Design the fixed frame of a drawer latch, 3,000 a year. Datum: latch centre on the rear of the drawer's face; x across, y up, z forward.

It goes in from the front through a 2.5 mm face (opening 45.5 x 42 mm) and a 1.5 mm steel wall behind it (43.9 x 40.4 mm, plus paint). It must hide the face's opening and sit tight without tools.

An acetal bolt 37.9 mm wide, from z -1.8 to -19.8, is dropped in afterwards from above and slides 5.5 mm in y. Behind the steel it reaches past the opening above and below, also when pressed. Guide it with 0.3 mm of play a side. It stops on the guides' ends, at y ±20. Its finger ledge is at y -3, or -8.5 when pressed; leave room for two fingertips.

A 5 mm coil spring stands behind the bolt from y -3.5 to 12.5, with up to 11.5 N. A tug on the shut drawer makes the bolt push rearward with about 200 N. Stay within 9 mm in front of the face and 35 mm behind its rear.

Guides, spring seat and snaps in one piece call for moulding; I use black ABS, on which acetal runs well.

The rim, 50 x 47 mm and 3 mm thick, covers the opening. Two guides, 2.5 mm thick (2 mm beside the window) and 40 mm high, run back from it, 38.5 mm apart. A 2 mm floor joins them behind the bolt, with a hood for the spring. The bolt's 200 N goes from the floor through the guides to the rim, which bears on the face. Bending of the floor has to be tested.

The window is 39.5 x 24 mm, with its lower edge at y -8.5, level with the pressed ledge.

Each guide has a snap arm 9 mm wide and 16 mm long. Its barb catches the steel by 0.8 mm, at a strain of about 1.5 x 2 x 0.8 / 16² = 0.9 %. The barb's 30 degree face takes up the paint and draws the rim tight. The bolt, when centred, leaves each arm about 0.75 mm to move, a narrow lock; pushed aside by its 0.3 mm of play, it leaves one arm about 1.05 mm, and that barb can let go. The frame still can't come out: after 0.3 + 0.3 = 0.6 mm its floor presses the bolt against the steel's rear. Both have to be tested. The arms need two slides in the mould.

CAD program (FreeCAD, mm):

```python
"""Latch bezel. Snaps into the drawer's front; the bolt then drops in behind the front wall and locks it there."""

from math import radians, tan
import FreeCAD as App
import Part
from FreeCAD import Vector

T = 1.5  # 16 gauge
FRONT_T = T  # the front wall: the steel behind the face
FACE_T = 2.5
BEZEL_W, BEZEL_H, BEZEL_T, BEZEL_R, BEZEL_EDGE = 50, 47, 3, 6, 2
WINDOW_W, WINDOW_H, WINDOW_Y, WINDOW_R = 39.5, 24, 3.5, 1
WALL, DRAFT, SHUT_OFF, PLAY, FIT = 2, 0.6, 3, 0.3, 0.2
POCKET = 16
GUIDE_H, GUIDE_T = 40, 2.5  # the bezel's two walls, in which the bolt runs
ARM_W, ARM_L, SLIT, BARB, BARB_L, CATCH = 9, 16, 1.5, 0.8, 5, 30  # snap arms in those walls
SPRING_D = 5
SPRING_SEAT = -3.5
BODY_W = WINDOW_W + 2 * WALL
CUTOUT_W = BODY_W + 2 * FIT
CUTOUT_R = 1
BOLT_FRONT = -FRONT_T - PLAY
BOLT_BACK = BOLT_FRONT - POCKET - WALL
BODY_FLOOR = BOLT_BACK - PLAY
FLOOR_H = WINDOW_H - 2 * (FACE_T - BODY_FLOOR) * tan(radians(SHUT_OFF))


def rounded_rect(width, height, radius, y, z):
    """Wire centred on x = 0 and the given y"""
    dx, dy = width / 2 - radius, height / 2 - radius
    centres = [(dx, dy), (-dx, dy), (-dx, -dy), (dx, -dy)]
    arcs = [
        Part.makeCircle(radius, Vector(cx, y + cy, z), Vector(0, 0, 1), 90 * i, 90 * i + 90)
        for i, (cx, cy) in enumerate(centres)
    ]
    edges = []
    for arc, following in zip(arcs, arcs[1:] + arcs[:1]):
        edges += [arc, Part.makeLine(arc.Vertexes[-1].Point, following.Vertexes[0].Point)]
    return Part.Wire(edges)


def rect(width, height, y, z):
    """Wire centred on x = 0, from the given y upwards"""
    x = width / 2
    return Part.makePolygon(
        [Vector(-x, y, z), Vector(x, y, z), Vector(x, y + height, z), Vector(-x, y + height, z), Vector(-x, y, z)]
    )


def tapered(width, height, radius, y, length, taper):
    """Rounded block from the plane at FACE_T; it narrows along its length if taper > 0"""
    lean = abs(length) * tan(radians(taper))
    start = rounded_rect(width, height, radius, y, FACE_T)
    end = rounded_rect(width - 2 * lean, height - 2 * lean, radius - lean, y, FACE_T + length)
    return Part.makeLoft([start, end], True, True)


def bezel_room():
    """The room behind the window, down to the bezel's floor"""
    channel_h, channel_d = WINDOW_Y + FLOOR_H / 2 - SPRING_SEAT, SPRING_D + PLAY
    lean = channel_d * tan(radians(DRAFT))
    floor_w = WINDOW_W - 2 * (FACE_T - BODY_FLOOR) * tan(radians(DRAFT))
    room = Part.makeLoft(
        [
            rounded_rect(WINDOW_W, WINDOW_H, WINDOW_R, WINDOW_Y, FACE_T),
            rounded_rect(floor_w, FLOOR_H, WINDOW_R, WINDOW_Y, BODY_FLOOR),
        ],
        True,
    )
    channel = Part.makeLoft(
        [
            rect(SPRING_D + 2 * PLAY, channel_h, SPRING_SEAT, BODY_FLOOR),
            rect(
                SPRING_D + 2 * (PLAY - lean),
                channel_h - WINDOW_R / 2,
                SPRING_SEAT + lean,
                BODY_FLOOR - channel_d,
            ),
        ],
        True,
    )
    return room.fuse(channel)


depth = FACE_T - BODY_FLOOR + WALL
bezel = tapered(BEZEL_W, BEZEL_H, BEZEL_R, 0, BEZEL_T, 2)
front = max(bezel.Faces, key=lambda face: face.CenterOfMass.z)
bezel = bezel.makeFillet(BEZEL_EDGE, front.Edges)
window = tapered(WINDOW_W, WINDOW_H, WINDOW_R, WINDOW_Y, BEZEL_T, -2)
bezel = bezel.cut(window)

# Two guides, the floor between them, and a hood for the spring
inner = BODY_W / 2 - GUIDE_T
inner_end = inner + depth * tan(radians(DRAFT))
between = Part.Face(
    Part.makePolygon(
        [
            Vector(-inner, -BEZEL_H / 2, FACE_T),
            Vector(inner, -BEZEL_H / 2, FACE_T),
            Vector(inner_end, -BEZEL_H / 2, FACE_T - depth),
            Vector(-inner_end, -BEZEL_H / 2, FACE_T - depth),
            Vector(-inner, -BEZEL_H / 2, FACE_T),
        ]
    )
).extrude(Vector(0, BEZEL_H, 0))
guides = tapered(BODY_W, GUIDE_H, CUTOUT_R - FIT, 0, -depth, DRAFT).cut(between)

floor_h = FLOOR_H - 2 * WINDOW_R
floor = Part.makeBox(
    WINDOW_W + WALL,
    floor_h,
    WALL,
    Vector(-(WINDOW_W + WALL) / 2, WINDOW_Y - floor_h / 2, BODY_FLOOR - WALL),
)

hood_x, hood_d = SPRING_D / 2 + PLAY + WALL, SPRING_D + PLAY + WALL
hood_low, hood_high = SPRING_SEAT - WALL, WINDOW_Y + floor_h / 2
lean = hood_d * tan(radians(DRAFT))
hood = Part.makeWedge(
    -hood_x, 0, hood_low, hood_low + lean, -hood_x + lean,
    hood_x, hood_d, hood_high, hood_high - lean, hood_x - lean,
)
# The wedge narrows along y: turn that down
hood = hood.rotated(Vector(0, 0, 0), Vector(1, 0, 0), -90).translated(Vector(0, 0, BODY_FLOOR))

bezel = bezel.fuse(guides).fuse(floor).fuse(hood).removeSplitter().cut(bezel_room())

# An arm in each guide, whose sloped barb takes up the coat and draws the bezel tight
arms = Part.makeBox(
    BODY_W, ARM_W, ARM_L, Vector(-BODY_W / 2, WINDOW_Y - ARM_W / 2, -FRONT_T - ARM_L)
)
slits = Part.makeBox(
    BODY_W,
    ARM_W + 2 * SLIT,
    ARM_L + SLIT,
    Vector(-BODY_W / 2, WINDOW_Y - ARM_W / 2 - SLIT, -FRONT_T - ARM_L),
).cut(arms)
root, edge = BODY_W / 2 - WALL / 4, CUTOUT_W / 2
profile = [(root, 0), (root, -BARB_L), (edge + BARB, -BARB * tan(radians(CATCH))), (edge, 0), (root, 0)]
barb = Part.Face(
    Part.makePolygon([Vector(x, WINDOW_Y - ARM_W / 2, z - FRONT_T) for x, z in profile])
).extrude(Vector(0, ARM_W, 0))

result = bezel.cut(slits).fuse(barb).fuse(barb.mirror(Vector(0, 0, 0), Vector(1, 0, 0))).removeSplitter()
Part.show(result)
```
